Under each half of a model air taxi's wing runs a beam that holds three lift motors, a pusher motor and one end of the canard; 24 are made a year. With x forward from the middle lift motor, the lift motors hang at 440, 0 and −440 and push up with 26 N each. Every one has an M8 stem from below, a 2 mm dowel 9.5 mm ahead of it, and a 12 mm nut sleeve from above. The wing sits on top, with M4 threads at x = −104 and −191. Canard screws cross in 6 mm bushes at x = 568 and 524, 0.3 and 3.6 mm below the beam's axis, with 24 N of lift at 3 g. The pusher's plug enters the rear end at x = −614, held by M3 screws from the left, 6 and 16 mm in. A cover below needs two M3 threads at x = −62 and −260. The fairing round it is 42 mm across.

All lift motors must point the same way, so I take square tube: its flats set them without saddles. It is 6061-T6, 20 × 20 × 1 mm, sawn to 1,195 mm and drilled in a jig.

The worst bending is at the forward wing screw: 26 × 0.544 + 26 × 0.104 = 16.8 N m. Net of the two holes there the stress is about 53 MPa, against a yield of 240. Stiffness decides the size. The front motor's thrust bends this tube 4.5 mm, and a 15 mm tube would bend 11 mm.

At each lift motor the top hole is reamed to 12 mm, because it guides the nut's sleeve; the bottom one is 8.2 mm for the stem. Wing screws go up from inside, so their 4.5 mm holes have 8 mm holes below for head and driver. A 1 mm wall can't hold a thread, so the cover's screws get rivet nuts in 5 mm holes.

CAD program (build123d, mm):

```python
"""Boom tube."""

import math
from build123d import *

BOOM_Y = 300
BOOM_Z = 310
ROTOR_PITCH = 440
STATIONS = (ROTOR_PITCH, 0, -ROTOR_PITCH)
CANARD_APEX, CANARD_INCIDENCE, CANARD_SWEEP = (619, 0, 313), 4.5, 7
CANARD_CHORD = 102
CANARD_CAMBER = 1
CANARD_SPAN = 278                               # centre to the canard's end
CANARD_SCREWS = (-51, -95)                      # behind the apex
BUSH_D = 6
FITTING_SCREWS = (-104, -191)
SADDLE_SCREWS = (-62, -260)
RIVET_NUT = (5, 7.5)
TUBE, TUBE_WALL, TUBE_X = 20, 1, (-614, 581)
STEM_D = 8
CLOCK_PIN = 9.5
SLEEVE_D = 12
SPIGOT_SCREWS = (6, 16)


def sin(degrees):
    return math.sin(math.radians(degrees))


def cos(degrees):
    return math.cos(math.radians(degrees))


def rod(d, start, end):
    """A cylinder from point to point."""
    way = Vector(end) - Vector(start)
    return Solid.make_cylinder(d / 2, way.length, Plane(start, z_dir=way))


def camber_line(share):
    """Height of the mean line, 1 at its crest at 40% of the chord."""
    return 1 - ((share - 0.4) / (0.4 if share < 0.4 else 0.6)) ** 2


CANARD = Pos(CANARD_APEX) * Rot(0, -CANARD_INCIDENCE, 0)


def canard_screw(k):
    """Where a screw enters the left root, in the canard's own axes."""
    share = (-CANARD_SCREWS[k] - CANARD_SPAN * sin(CANARD_SWEEP) / cos(CANARD_SWEEP)) / CANARD_CHORD
    return Vector(CANARD_SCREWS[k], CANARD_SPAN, round(CANARD_CAMBER * camber_line(share), 1))


def boom_point(local):
    """A point of the canard, in the left boom's axes."""
    return (CANARD * Pos(local)).position - Vector(0, BOOM_Y, BOOM_Z)


def tube_holes():
    """Where each hole starts, its way, diameter and depth."""
    low, up = -TUBE / 2, (0, 0, 1)
    holes = [((x, 0, -low), (0, 0, -1), SLEEVE_D, TUBE_WALL) for x in STATIONS]
    holes += [((x, 0, low), up, STEM_D + 0.2, TUBE_WALL) for x in STATIONS]
    holes += [((x, 0, low), up, RIVET_NUT[0], TUBE_WALL) for x in SADDLE_SCREWS]
    holes += [((x + CLOCK_PIN, 0, low), up, 2.1, TUBE_WALL) for x in STATIONS]
    holes += [((x, 0, low), up, 8, TUBE_WALL) for x in FITTING_SCREWS]
    holes += [((x, 0, -low), (0, 0, -1), 4.5, TUBE_WALL) for x in FITTING_SCREWS]
    holes += [((p.X, low, p.Z), (0, 1, 0), BUSH_D + 0.1, TUBE) for p in (boom_point(canard_screw(k)) for k in (0, 1))]
    return holes + [((TUBE_X[0] + x, -low, 0), (0, -1, 0), 3.4, TUBE_WALL) for x in SPIGOT_SCREWS]


with BuildPart() as tube:
    with BuildSketch(Plane.YZ.offset(TUBE_X[0])):
        RectangleRounded(TUBE, TUBE, TUBE_WALL)
        Rectangle(TUBE - 2 * TUBE_WALL, TUBE - 2 * TUBE_WALL, mode=Mode.SUBTRACT)
    extrude(amount=TUBE_X[1] - TUBE_X[0])
    add([rod(d, at, Vector(at) + Vector(way) * (depth + 1)) for at, way, d, depth in tube_holes()], mode=Mode.SUBTRACT)

result = tube.part
```
